This plate carries the washable mop under the rear of a robot vacuum, and spreads water over it. In mm from the floor under the body's centre; x left, y aft, z up.
- Body: radius 165; underside z 10 out to radius 124, then rising to 12.6 at the edge, which is rounded by 3; recessed 1.3 between x ±90, y 50.5 to 68. Wheel openings end at y 54.5.
- Slots in the underside: at x ±100, 11.6 wide, y 58.4 to 61.4, ledge in front; at x ±97, 12.6 wide, y 112.7 to 115.7, ledge behind. Ledges at z 16.
- The wall above has finger notches 40 degrees behind each side, z 16.6 to 19.5.
- Mop: 269 wide, radius 160, top z 2.8, absorbent. It is held by fastener pads 50 × 20 × 2 at (±62, 112), (0, 138), (0, 77), and pushes up with about 4 N.
- Water drips in at (58, 95) and must reach the mop evenly across its width.
- Owners take it off by hand, without tools.
- Build rate: 100,000 a year.

The plate is a shallow tray in ABS, moulded, with a 2.6 mm floor at z 4 and a rim that ends at z 9.9, 0.1 mm under the flat of the body and at least 2.5 mm under its raised edge.

The water arrives off centre, so a channel first leads it to the middle. There it forks, and forks again, which gives four ways of equal length to spouts at x ±33 and ±99. Each spout ends at z 2.6, 0.2 mm inside the mop's top, so the mop draws the water out instead of letting it run along the plate. The channel is 2.4 mm wide between low walls.

Recesses 0.8 mm deep take the fastener pads and set the mop's height.

Two hooks in front have flat catches and go in first. The two behind have sloped noses, so they snap in and pull free again. A full rim would give the fingers no hold, as it leaves 2.5 mm under the body's edge, enough for a nail only. So the rim under each notch is cut down to the floor, z 6.6, over 25 mm, which opens 5.8 mm for a fingertip, and 6.6 mm at the plate's very edge. A small catch at each end of that gap keeps the plate from being pushed up; the catches stand beside the gap, because only 0.2 to 0.7 mm is open between them and the body. Ribs behind the channel stiffen the floor.

The part in build123d (millimetres):

```python
"""Mop plate."""

import functools
from math import cos, radians, sin, sqrt
from build123d import *

DRAFT = 0.6
BELLY = 10
FLOOR = 20
DRIP_AT = (58, 95)
MOP_R, MOP_FRONT, MOP_TONGUE, MOP_Z, MOP_T = 164, 60.5, (51, 72), 4, 2.6
CLOTH_T = 1
HEM_Z = 0.8
PADDING_T = 1.5
FASTENER_T = 2
MOP_PROUD = 0.5  # the soft mop is set this far below the floor line, so the floor pushes it up with about 4 N
PADDING_TOP, FASTENERS = HEM_Z + CLOTH_T + PADDING_T, [(-62, 112), (62, 112), (0, 138), (0, 77)]
OUTLET_PITCH, CHANNEL_PITCH, CHANNEL = 66, 7, 2.4  # the water's four ways to the cloth
SPOUT_D, SPOUT_Z = 4.4, PADDING_TOP - MOP_PROUD - 0.2  # each ends in a spout that presses on the padding, which wicks the water out
CLIP_X, REAR_HOOKS, CATCH_ANGLE, HOOK_LEDGE = 100, [(97, 114), (-97, 114)], 40, 16


def polar(r, angle, centre=(0, 0)):
    return centre[0] + r * cos(radians(angle)), centre[1] + r * sin(radians(angle))


def rect(x0, x1, y0, y1, r=0, grow=0):
    with BuildSketch() as s:
        with Locations(((x0 + x1) / 2, (y0 + y1) / 2)):
            size = (x1 - x0 + 2 * grow, y1 - y0 + 2 * grow)
            RectangleRounded(*size, r + grow) if r else Rectangle(*size)
    return s.sketch


def discs(d, *centres):
    with BuildSketch() as s:
        with Locations(*(centres or [(0, 0)])):
            Circle(d / 2)
    return s.sketch


def outline(*corners):
    """A polygon; a third number rounds that corner."""
    if sum(a[0] * b[1] - a[1] * b[0] for a, b in zip(corners, corners[1:] + corners[:1])) < 0:
        corners = corners[::-1]
    with BuildSketch() as s:
        Polygon(*[c[:2] for c in corners], align=None)
        for x, y, r in (c for c in corners if len(c) == 3):
            fillet(s.vertices().sort_by_distance((x, y, 0))[0], r)
    return s.sketch


def sector(r0, r1, a0, a1):
    with BuildSketch() as s:
        with BuildLine():
            for r in (r0, r1):
                ThreePointArc(polar(r, a0), polar(r, (a0 + a1) / 2), polar(r, a1))
            for a in (a0, a1):
                Line(polar(r0, a), polar(r1, a))
        make_face()
    return s.sketch


def inset(sketch, by):
    with BuildSketch() as s:
        add(sketch)
        offset(amount=-by, kind=Kind.INTERSECTION)
    return s.sketch


def both(sketch):
    """A sketch of the left side, and its mirror image."""
    return [sketch, sketch.mirror(Plane.YZ)]


def drafted(sketch, z0, z1, draft=DRAFT, on=Plane.XY):
    """The sketch, or each of a list, drawn from z0 to z1 and narrowing by the draft as it goes."""
    solids = []
    for face in (f for s in (sketch if isinstance(sketch, list) else [sketch]) for f in s.faces()):
        solid = Solid.extrude(face.moved(Location((0, 0, z0))), (0, 0, z1 - z0))
        if draft:
            sides = [f for f in solid.faces() if abs(f.normal_at().Z) < 0.5]
            solid = solid.draft(sides, Plane(origin=(0, 0, z0), z_dir=(0, 0, z1 - z0)), draft)
        solids.append(solid.moved(on.location))
    return solids


def pad(*how, **more):
    add(drafted(*how, **more))


def pocket(*how, **more):
    add(drafted(*how, **more), mode=Mode.SUBTRACT)


ALONG_X = Plane.YZ


def mop_outline(r, front, tongue, corner):
    y, half = tongue
    with BuildSketch() as s:
        Circle(r)
        add(outline((-200, front), (-half - front + y, front), (-half, y), (half, y), (half + front - y, front), (200, front), (200, 200), (-200, 200)), mode=Mode.INTERSECT)
        fillet([v for v in s.vertices() if abs(v.X) > 120], corner)
        fillet([v for v in s.vertices() if abs(v.X) < 100], 6)
    return s.sketch


@functools.cache
def make_mop_plate():
    plan, top = mop_outline(MOP_R, MOP_FRONT, MOP_TONGUE, 17), MOP_Z + MOP_T
    catch = HOOK_LEDGE + 0.1
    hook = lambda x, width, *side: add(drafted(outline(*side), x - width, x + width, 0, ALONG_X)[0] & drafted(rect(x - width / 2, x + width / 2, 0, MOP_R), top, FLOOR)[0])
    with BuildPart() as p:
        pad(plan, MOP_Z, BELLY - 0.1, 2)
        pocket(inset(plan, MOP_T), BELLY, top, 2)
        # A channel that forks twice leads the water by ways of equal length to four holes
        feed, first, second = (DRIP_AT[1] - k * CHANNEL_PITCH for k in range(3))
        runs = [(0, DRIP_AT[0], feed, feed), (0, 0, first, feed), (-OUTLET_PITCH, OUTLET_PITCH, first, first)]
        runs += [run for x in (OUTLET_PITCH, -OUTLET_PITCH) for run in ((x, x, second, first), (x - OUTLET_PITCH / 2, x + OUTLET_PITCH / 2, second, second))]
        channel = lambda wall: discs(5.6 + 2 * wall, DRIP_AT) + [rect(*run, grow=CHANNEL / 2 + wall) for run in runs]
        pad(channel(1.2) - channel(0), top, BELLY - 1.2, 0)
        outlets = [(k * OUTLET_PITCH / 2, second) for k in (-3, -1, 1, 3)]
        pad(discs(SPOUT_D, *outlets), MOP_Z, SPOUT_Z, 15)
        pocket(discs(1.4, *outlets), SPOUT_Z, top, 0)
        pocket([rect(x - 25, x + 25, y - 10, y + 10, 2, grow=0.3) for x, y in FASTENERS], MOP_Z, PADDING_TOP + FASTENER_T - MOP_PROUD, 0)
        pad([rect(x - 0.6, x + 0.6, 102, sqrt(MOP_R**2 - x * x) - 1.5) for x in (-80, -30, 30, 80)], top, BELLY - 1.2, 0)
        # Two clips at the front edge
        pad(both(rect(CLIP_X - 14, CLIP_X + 14, MOP_FRONT, 68, 1)), MOP_Z, MOP_Z - 1.2, 0)
        pad(both(rect(CLIP_X - 9, CLIP_X + 9, 56.5, MOP_FRONT + 1, 1)), MOP_Z, top, 0)
        for s in (1, -1):
            hook(s * CLIP_X, 11, (58.55, top), (59.95, top), (59.55, catch), (59.5, catch + 2.8), (58.6, catch + 2.8), (57.85, catch + 0.5), (57.85, catch), (58.55, catch))
        # Two hooks behind, over windows
        for x, y in REAR_HOOKS:
            hook(x, 12, (y + 0.1, top), (y + 1.5, top), (y + 1.6, catch - 0.2), (y + 2.3, catch + 0.5), (y + 1.5, catch + 2.8), (y + 0.6, catch + 2.8))
            pocket(rect(x - 6.2, x + 6.2, y + 1.5, y + 4), MOP_Z, top, 0)
        # Finger gaps in the rim, and a catch at each end of them that keeps the plate from being pushed up
        gaps = (CATCH_ANGLE, 180 - CATCH_ANGLE)
        pocket([sector(MOP_R - 4, MOP_R + 1, a - 4.4, a + 4.4) for a in gaps], BELLY, top)
        pad([sector(MOP_R - 2.2, MOP_R - 0.3, a + k - 1, a + k + 1) for a in gaps for k in (-5.8, 5.8)], BELLY - 1, 12.2)
    return p.part


result = make_mop_plate()
```
